On the door rack of a driverless cart, two upright posts need tying together at the top. The tie also carries the bar that keeps the doors' edges apart.

The posts are 40 mm square S235 tube, 3 mm wall, 1,770 mm apart between centres. Their tops are 952 mm above the floor. The separator bar is 40 mm wide and 1,680 mm long, and lies along the top of your part with its underside at 952 mm. It must be supported along its whole length.

Doors push on it only lightly when the cart brakes. The real load is a person leaning on the middle: 500 N, downward or sideways. It should not give more than 5 mm. The rack is used indoors and is coated as one piece. We need 25 a year.

The clear distance between the posts is 1,770 − 40 = 1,730 mm, and that is the length. The ends are sawn square, so they butt against the posts' faces and are welded there.

The load can come from above or from the side, which suits a square section. S235 tube, 40 × 40 × 3, matches the posts in width, and its top lies flush with theirs. The separator bar, just as wide, rests flat on it.

I treat the ends as free to turn, which is the harsher case. A 500 N push at mid-length gives 500 × 1,730 / 4 = 216 N m. On 4,800 mm³ that is 45 MPa. The deflection is 2.7 mm, about half of what is allowed, and the welded bar on top will reduce it. There are no holes, so nothing weakens the middle.

The part in OpenSCAD (millimetres):

```openscad
// Rail.

$fn = 96;

TUBE_BEND = 2;  // inside corner radius of all hollow sections
SQUARE_TUBE = [40, 40, 3];
SQUARE = SQUARE_TUBE[0];
FIXTURE_HALF = 885;
eps = 0.01;

module rounded_rectangle(wide, high, r) {
    offset(r) square([wide - 2 * r, high - 2 * r], center = true);
}

// A hollow section along x from 0.
module tube(section, length) {
    wide = section[0];
    high = section[1];
    wall = section[2];
    rotate([90, 0, 90])
        difference() {
            linear_extrude(length)
                rounded_rectangle(wide, high, wall + TUBE_BEND);
            translate([0, 0, -eps])
                linear_extrude(length + 2 * eps)
                    rounded_rectangle(wide - 2 * wall, high - 2 * wall, TUBE_BEND);
        }
}

tube(SQUARE_TUBE, 2 * FIXTURE_HALF - SQUARE);
```
